The propeller blades on this drone fold by hand, each about an upright pivot. Design the pivot.

Heights are from the top of the hub's bar. The bar is 8 mm thick with a reamed 12 mm hole, and has a round relief below it, 17 mm across and 5 mm deep. Above it come a 1.5 mm thrust washer, the 12 mm thick blade root (12.1 mm bore), a second washer, and at 15 a cover plate. The plate has a 12.1 mm seat, 3 mm deep, in its underside. An M8 × 20 screw comes down through the plate, with its head at height 21.

The screw must squeeze washers and root with about 2.2 kN, and be able to follow as they wear. At 2,700 rpm the blade pulls outward with roughly 4 kN. Rain and chemicals. 3,200 a year.

At 4 kN sideways the pivot is a short, thick beam, so it is turned from 420 stainless bar.

The 12.03 mm body is pressed up through the hub's 12 mm hole, until a 16 mm flange, 2.5 mm thick, meets the bar's underside. The screw then pulls the flange against the bar, so the press fit carries none of the 2.2 kN. Blade and washers run on the same diameter.

The top stands 2 mm into the plate's 3 mm seat. This supports the pivot at both ends, and the 1 mm left over lets the screw keep squeezing as the washers wear.

The M8 thread is 20 mm deep, of which the screw uses 16, and the bottom stays closed. Even if the plate gave no support, 4 kN × 7.5 mm = 30 N m on 136 mm³ is about 220 MPa, below the yield of this steel even when annealed.

The model, in FreeCAD:

```python
"""Blade bush, upright as fitted. The top of the hub's bar, the brief's height 0, lies at z = 99."""

import FreeCAD as App
import Part
from FreeCAD import Vector

Z = Vector(0, 0, 1)
PITCH = 1.25
HUB_TOP = 99
HUB_BAR = 8
HUB_W = 30
ROOT_T = 12
BUSH_D, BUSH_FLANGE, BUSH_SPIGOT = 12, (16, 2.5), 2  # each blade turns on a steel bush that is pressed up through the hub and enters the hub plate
BLADE_WASHER = (12.2, HUB_W, 1.5)  # the root is clamped between two thrust washers as wide as itself
PLATE_Z = HUB_TOP + ROOT_T + 2 * BLADE_WASHER[2]
_r, _low, _high = BUSH_D / 2 + 0.015, HUB_TOP - HUB_BAR, PLATE_Z + BUSH_SPIGOT
BUSH_PROFILE = [
    (0, _low - BUSH_FLANGE[1]),
    (BUSH_FLANGE[0] / 2 - 0.3, _low - BUSH_FLANGE[1]),
    (BUSH_FLANGE[0] / 2, _low - BUSH_FLANGE[1] + 0.3),
    (BUSH_FLANGE[0] / 2, _low),
    (_r, _low),
    (_r, _high - 0.4),
    (_r - 0.4, _high),
    (0, _high),
]
BUSH_BORE = (8, 20)  # diameter and depth, blind tapped


def turned(profile):
    """Revolves (radius, height) corners about an upright axis."""
    points = [Vector(r, 0, z) for r, z in profile]
    face = Part.Face(Part.makePolygon(points + points[:1]))
    return face.revolve(Vector(0, 0, 0), Z, 360)


def drill(shape, at, d, depth):
    """A hole down from its mouth; a blind thread has its pilot three pitches deeper."""
    thread = Part.makeCylinder(d / 2, depth + 1, at + Z, -Z)
    pilot = Part.makeCylinder((d - PITCH) / 2, depth + 3 * PITCH, at, -Z)
    return shape.cut(thread).cut(pilot)


def make_blade_bush():
    return drill(turned(BUSH_PROFILE), Vector(0, 0, _high), *BUSH_BORE)


result = make_blade_bush()
Part.show(result)
```
